- A cross-member inside a robot's hollow lower arm. It holds the bumper that a crank strikes when the elbow folds too far.
- Datum: the arm's middle plane. The two steel side plates are 206 mm apart inside.
- Bumper: 80 mm base, M12 stud 20 mm long, centred 55 mm left. It stands square to the member.
- Blow: 95 kN along the bumper's axis, rare. The steel must not yield.
- The arm also twists to and fro at every swing, for millions of cycles.
- A cable clip needs an M8 thread 23 mm right of the middle.
- Quantity: 60 a year.

The blow lands 48 mm from the left plate and 158 mm from the right one. With both ends welded in, the moment at the left end is 95,000 × 48 × 158² / 206² = 2.7 kN m. On a section of 80 × 30 mm that is 224 MPa, well below the 345 MPa yield of S355 at this thickness. Plate of 25 mm would see 322 MPa, too close.

The daily twist asks for the opposite: a stiff bar would drag at its own weld ends. So the bar is 80 mm wide only at the seams and under the bumper. To the right it narrows to a 40 mm waist, 110 mm long, and beside the left seam two round reliefs of 10 mm radius are cut in. It then gives with the arm.

It is cut from 30 mm plate in one outline. The M12 and M8 threads go right through; the M8 sits in the waist, where the cables pass.

The part in CadQuery (millimetres):

```python
"""Crank stop. Spans the lower arm's side plates, and is full width only at its seams and under the bumper; it also carries the harness's clip."""

import cadquery as cq

SPOT = 2
CLIP_TAB = 25
HARNESS_X = 48
BUMPER_D = 80
BUMPER_STUD = (12, 20)
STOP_BAR = 30
ARM_INSIDE = 103
SEAM_TIP = 8
STOP_WAIST, STOP_WAIST_LENGTH, STOP_RELIEF = 40, 110, 10
CRANK_PLATE = 40
CRANK_FACE = -37
CRANK_BOSS = CRANK_PLATE - 2 * SPOT

CRANK_X = CRANK_FACE - CRANK_BOSS / 2
CRANK_STOP_THREADS = [((0, -CRANK_X), BUMPER_STUD[0]), ((0, CLIP_TAB - HARNESS_X), 8)]

tip = ARM_INSIDE - SEAM_TIP
edges = (-BUMPER_D / 2, BUMPER_D / 2)
bar = (
    cq.Workplane("XY")
    .rect(BUMPER_D, 2 * ARM_INSIDE)
    .extrude(STOP_BAR)
    .pushPoints([(edge, STOP_WAIST_LENGTH / 2 - tip) for edge in edges])
    .slot2D(STOP_WAIST_LENGTH, BUMPER_D - STOP_WAIST, 90)
    .cutThruAll()
    .pushPoints([(edge, tip - STOP_RELIEF) for edge in edges])
    .circle(STOP_RELIEF)
    .cutThruAll()
)
for place, size in CRANK_STOP_THREADS:
    bar = bar.pushPoints([place]).circle(size / 2).cutThruAll()

result = bar
```
